- Job: hold a robot's battery, and carry the breaker, fuses and brake-release knobs where a hand reaches them through a lid above.
- Datum: the robot's floor under the battery's middle; x across, y forward, z up; mm.
- Battery: 200 (x) x 76 (y) x 100 high, 3.3 kg. It is lifted straight up and changed without tools.
- Floor: M5 screws from below at x ±110, y ±28.
- Lid opening: x ±122, from y -88 to about y 46. The closed lid's underside is at z 168 as far forward as y -50, and falls from there at 35°, to about z 107 over the battery's front edge.
- Controls in a row at y -65: breaker (neck 12) at x 92, fuse holders (neck 12) at x -22, 0 and 22, release knobs (neck 10) at x ±50. They stand up to 23 above their mounting face; the breaker's body hangs 45 below it.
- Shocks of 3 g, so about 97 N from the battery.
- Indoor use, 12 a year.

Battery and controls share one opening, so one bent sheet can hold both. I use 1.52 mm 5052-H32, which takes these bends and needs no paint indoors.

The back rises behind the battery and turns away from it into a 45 mm shelf at z 138. The tallest control then ends at 161, 7 mm under the lid, and the battery's way up stays free.

The tray is 79 mm wide inside for the 76 mm battery. A front lip 34 mm high and two end stops 204 mm apart keep the battery from sliding. The stops are tongues 30 mm wide, freed by notches in the floor, so they fold up without touching the long bends.

Slots in front and back take two straps, which hold the battery down and open by hand. The back rises 36 mm past the battery's top, so with only one slot there for each strap, the end behind it would have nothing to close on. The back therefore has two slots for each, at z 20 and z 102, the upper one level with the battery's top. Each strap is cut in two. The front piece runs from the battery's top down inside the lip, out through the front slot and up, and closes on itself above the lip. The back piece runs from the battery's top down inside the back, out through the lower slot, up behind the back and in through the upper one, and closes over its own start and the front piece's end. Peeled off the front piece, it lets the battery out. Both pieces fold back on themselves, so the strap has its hooks on the same face as its loops, 75 mm of them at each end, and each piece gets one of these ends. The back piece grips 35 mm of the front piece. At 25 mm wide that is 8.75 cm², good for about 61 N at 7 N/cm² in shear, and a strap's half of the 97 N is 49 N. Four 6.4 mm holes take pressed-in M5 nuts for the floor screws.

The model, in build123d:

```python
"""Battery tray. Its back rises to a shelf under the service lid."""

from build123d import *

SHEET = 1.52
CLINCH = {3: (4.2, 6.3, 1.5), 4: (5.4, 7.9, 2), 5: (6.4, 8.7, 2), 6: (8.7, 11, 4), 8: (10.5, 12.7, 5.5)}
TRAY_L, TRAY_W, TRAY_H, TRAY_STOP, TRAY_TAB, TRAY_BACK, TRAY_SHELF = 236, 82, 34, 204, 30, 138, 45
TRAY_HOLES = [(x, y) for x in (-110, 110) for y in (-28, 28)]
STRAP_W = 25
STRAP_X = (-50, 50)
STRAP_Z = (20, 102)  # the upper slots pass over the front lip, and cut the back alone
SERVICE_Y, BREAKER_X, FUSE_X, RELEASE_X = -65, 92, (-22, 0, 22), (-50, 50)  # the fuses of charge socket, main switch and outlets
SMALL_HOLE = 12.2
RELEASE_HOLE = 10.2


def folded(outside, t, radius=None):
    """Section of bent sheet: the corners of its outside, counter-clockwise, and the inside radius."""
    radius, corners = radius or t, [Vector(c) for c in outside]
    inward = [Vector(a.Y - b.Y, b.X - a.X).normalized() for a, b in zip(corners, corners[1:])]
    inside = [c + (m + n) * (t / (1 + m.dot(n))) for c, m, n in zip(corners, inward[:1] + inward, inward + inward[-1:])]
    with BuildSketch() as section:
        Polygon(*corners, *inside[::-1], align=None)
        for a, b, m, n in zip(corners[1:], inside[1:], inward, inward[1:]):
            outer, inner = (a, b) if m.cross(n).Z > 0 else (b, a)
            fillet(section.vertices().sort_by_distance(outer)[0], radius + t)
            fillet(section.vertices().sort_by_distance(inner)[0], radius)
    return section.sketch


side, shelf = TRAY_W / 2, TRAY_BACK - SHEET
with BuildPart() as tray:
    extrude(Plane.YZ * folded([(-side - TRAY_SHELF, shelf), (-side, shelf), (-side, 0), (side, 0), (side, TRAY_H)], SHEET), TRAY_L / 2, both=True)
    fillet(tray.edges().filter_by(Axis.Y).group_by(Axis.Y)[-1].group_by(Axis.Z)[-1], 5)
    fillet(tray.edges().filter_by(Axis.Z).group_by(Axis.Y)[0], 5)
    for places, d in (((BREAKER_X, *FUSE_X), SMALL_HOLE), (RELEASE_X, RELEASE_HOLE)):
        with Locations([(x, SERVICE_Y) for x in places]):
            Hole(d / 2)
    with GridLocations(TRAY_L, 0, 2, 1):  # notches that free the end stops
        Box(TRAY_L - TRAY_STOP + 6 * SHEET, TRAY_TAB + 4 * SHEET, 2 * SHEET, mode=Mode.SUBTRACT)
    reach, high = TRAY_STOP / 2 + SHEET, (TRAY_L - TRAY_STOP) / 2
    extrude(Plane.XZ * folded([(-reach, high), (-reach, 0), (reach, 0), (reach, high)], SHEET), TRAY_TAB / 2, both=True)
    with BuildSketch(Plane.XZ):
        with Locations([(x, z) for x in STRAP_X for z in STRAP_Z]):
            SlotCenterToCenter(STRAP_W, 4)
    extrude(amount=TRAY_W, both=True, mode=Mode.SUBTRACT)
    with Locations(TRAY_HOLES):
        Hole(CLINCH[5][0] / 2)

result = tray.part
```
